Needed: a cage for a ball bearing whose races are sprung oval while the cage itself stays round. Everything is measured from the bearing's axis and the plane of the balls.

There are 23 balls of 4.366 mm on a mean circle of 42.166 mm. Because of the oval, each runs up to 0.26 mm ahead of its even place and 0.26 mm behind it, twice per turn. The inner race reaches out to 39.30 mm on its long axis, and the outer race comes in to 45.04 mm on its short one. Both are 5.2 mm wide. In front there is free room up to 3.8 mm.

The cage turns at about 2,800 rpm in grease. It goes on from the front after the balls are in, and must then stay on without other parts. We build 5,000 bearings a year.

Fitting from one side calls for a crown: a ring of 1 mm thick pads in front of the balls, with fingers reaching back between them. I mould it in PA6-GF30, with 0.5° of draft on the fingers.

The balls stand 1.38 mm apart. A 0.8 mm finger, about the thinnest wall that fills, leaves 0.58 mm of play where the oval asks for 0.52.

From 39.6 to 44.8 mm in diameter, the cage clears both sprung races by at least 0.12 mm. Its front stands 3.3 mm ahead of the balls' centres, inside the free room.

Four pockets spread round the ring hold it on. Their fingers are longer and carry 0.45 mm barbs, which narrow the mouth to about 4.0 mm, so the ball snaps through. The barbs sit behind the balls' swing. Each barbed pocket needs a slide in the mould, which is why only four have them.

The part in CadQuery (millimetres):

```python
"""Ball cage. A crown cage, which stays round: its pads face the front, its fingers part the balls, and four of its pockets snap over theirs.

z runs forward along the bearing's axis, and the plane of the balls lies at z = 15.2 (WAVE_Z), not at 0."""

import math
import cadquery as cq

WAVE_FRONT, WAVE_W = 17.8, 5.2  # front face and width of the two races
WAVE_Z = WAVE_FRONT - WAVE_W / 2
CAM_D = 36.3
LEAD_ANGLE = 30
LEAD_RUN = 1 / math.tan(math.radians(LEAD_ANGLE))  # along the axis, for each mm that a barb stands out from its finger
BALLS = 23
BALL_D, INNER_RACE_T = 4.366, 0.75  # 11/64 inch; the inner race under its groove, thinner than the outer
BALL_CIRCLE = CAM_D + 2 * INNER_RACE_T + BALL_D
CAGE_BORE_D, CAGE_D, CAGE_FRONT, PAD_T = 39.6, 44.8, 18.5, 1
CAGE_DRAFT, FINGER_END, FINGER_T, FINGER_R = 0.5, 14.2, 0.8, 1  # the thinnest wall that fills; it leaves 0.58 of play, and on the oval each ball runs 0.26 ahead and behind
CAGE_BACK, BARB, BARB_Z, SNAP_POCKETS = 13.2, 0.45, 13.8, range(2, BALLS, 6)  # the barbs lie behind that swing; a barbed finger bends into the plain pocket next to it
NOTCH_W, NOTCH_FLARE, BRIDGE_W = 0.9, 0.3, 0.8
EJECTORS, EJECTOR_D, EJECTOR_DEPTH = 11, 1.4, 0.1  # on every second pad
BALL_PITCH = 360 / BALLS


def cage_finger(barb=0):
    """On the x axis, between two balls. barb: 1 or -1, the side that has one."""
    lean = math.tan(math.radians(CAGE_DRAFT))
    end, pad = CAGE_BACK if barb else FINGER_END, FINGER_T / 2 + FINGER_R + 0.1
    root, tip = (FINGER_T / 2 + (z - WAVE_Z) * lean for z in (CAGE_FRONT - PAD_T, end))
    plain = [(tip, end), (root, CAGE_FRONT - PAD_T), (pad, CAGE_FRONT - PAD_T), (pad, CAGE_FRONT)]
    catch = [(FINGER_T / 2 + BARB, BARB_Z - 0.15), (FINGER_T / 2 + BARB, BARB_Z), (FINGER_T / 2, BARB_Z + BARB * LEAD_RUN)]
    sides = [[(side * y, z) for y, z in plain[:1] + catch * (side == barb) + plain[1:]] for side in (1, -1)]
    roots = cq.selectors.BoxSelector(
        (0, -root - 0.1, CAGE_FRONT - PAD_T - 0.1), (CAGE_D, root + 0.1, CAGE_FRONT - PAD_T + 0.1)
    )
    return (
        cq.Workplane("YZ", origin=(CAGE_BORE_D / 2 - 1, 0, 0))
        .polyline(sides[0] + sides[1][::-1])
        .close()
        .extrude((CAGE_D - CAGE_BORE_D) / 2 + 2)
        .edges(roots)
        .fillet(FINGER_R)
    )


inside, outside = CAGE_BORE_D / 2, CAGE_D / 2
lean = (CAGE_FRONT - CAGE_BACK) * math.tan(math.radians(CAGE_DRAFT))
front = cq.Workplane("XY", origin=(0, 0, CAGE_FRONT))

cage = front.circle(CAGE_D).extrude(-PAD_T)
for k in range(BALLS):
    finger = cage_finger((k in SNAP_POCKETS) - (k - 1 in SNAP_POCKETS))
    cage = cage.union(finger.rotate((0, 0, 0), (0, 0, 1), k * BALL_PITCH))
ring = (
    cq.Workplane("XZ")
    .polyline([(inside, CAGE_FRONT), (inside + lean, CAGE_BACK), (outside - lean, CAGE_BACK), (outside, CAGE_FRONT)])
    .close()
    .revolve(360, (0, 0, 0), (0, 1, 0))
)
cage = cage.intersect(ring)

# notches leave a bridge between two pads
for edge in (inside, outside):
    notches = front.polarArray(edge, BALL_PITCH / 2, 360, BALLS)
    cage = cage.cut(notches.slot2D(outside - inside - BRIDGE_W, NOTCH_W).extrude(WAVE_Z - CAGE_FRONT, combine=False))
    notches = front.polarArray(edge, BALL_PITCH / 2, 360, BALLS)
    cage = cage.cut(notches.polygon(4, NOTCH_W + 2 * NOTCH_FLARE).extrude(WAVE_Z - CAGE_FRONT, combine=False))

ejectors = (
    cq.Workplane("XY", origin=(0, 0, CAGE_FRONT))
    .polarArray(BALL_CIRCLE / 2, 0, 2 * BALL_PITCH, EJECTORS, fill=False)
    .circle(EJECTOR_D / 2)
    .extrude(-EJECTOR_DEPTH)
)
result = cage.cut(ejectors)
```
